Background: a sealed instrument box rides on the plywood deck of a rail inspection cart. It may not be drilled, so it is strapped to a base that is itself bolted to the deck.

Measured from the middle of the box:
- The box is 370 mm long, 140 mm wide and 120 mm high, and weighs about 2 kg. Covers add 5 mm at each end.
- At one end, plugs reach out to 242 mm.
- Two straps, 30 mm wide and 1.5 mm thick, go round box and base at 117 mm toward the plugs and 93 mm the other way.
- M6 screws with nuts under the deck hold the base. They must be reachable from above with the box and its plugs in place.
- The deck is wet and jolted.

The yearly need is six.

The screws have to be reachable past the box, so the tray is longer than its load. One 6.6 mm hole is at 255 mm, beyond the plugs. The other is at 198 mm, just clear of the end cover. With some edge round them the tray is 486 mm long, and it is as wide as the box.

I rout it from 8 mm acetal sheet. It doesn't swell or rot on a wet deck, and it needs no coating.

The straps have to pass underneath while the tray lies flat. Two grooves in the underside, 32 mm wide and 2 mm deep, take the 1.5 mm webbing and stop it from sliding along. That leaves 6 mm of material above them.

A window of 160 × 104 mm between the grooves saves about 0.2 kg. The borders left beside it are 18 mm wide and carry the box's edges.

The part in OpenSCAD (millimetres):

```openscad
// Instrument tray.

$fn = 96;

TANK_STRAP_W = 25;
CASE_TUBE = [370, 140, 120];
CASE_STRAP_X = [-117, 93];
TRAY_X = [-278, 208];
TRAY_T = 8;
TRAY_SCREW_X = [-255, 198];
CLEAR_6 = 6.6;

TRAY_GROOVE = [TANK_STRAP_W + 7, 2];
TRAY_WINDOW = [160, 104];

eps = 0.01;

function middle(x) = (x[0] + x[1]) / 2;

module rectangle(size, radius) {
    offset(r = radius)
        offset(delta = -radius)
            square(size, center = true);
}

module tray() {
    difference() {
        translate([middle(TRAY_X), 0, 0])
            linear_extrude(TRAY_T)
                rectangle([TRAY_X[1] - TRAY_X[0], CASE_TUBE[1]], 8);

        translate([middle(CASE_STRAP_X), 0, -eps])
            linear_extrude(TRAY_T + 2 * eps)
                rectangle(TRAY_WINDOW, 10);

        for (x = CASE_STRAP_X)
            translate([x - TRAY_GROOVE[0] / 2, -CASE_TUBE[1] / 2 - eps, -eps])
                cube([TRAY_GROOVE[0], CASE_TUBE[1] + 2 * eps, TRAY_GROOVE[1] + eps]);

        for (x = TRAY_SCREW_X)
            translate([x, 0, -eps])
                cylinder(d = CLEAR_6, h = TRAY_T + 2 * eps);
    }
}

tray();
```
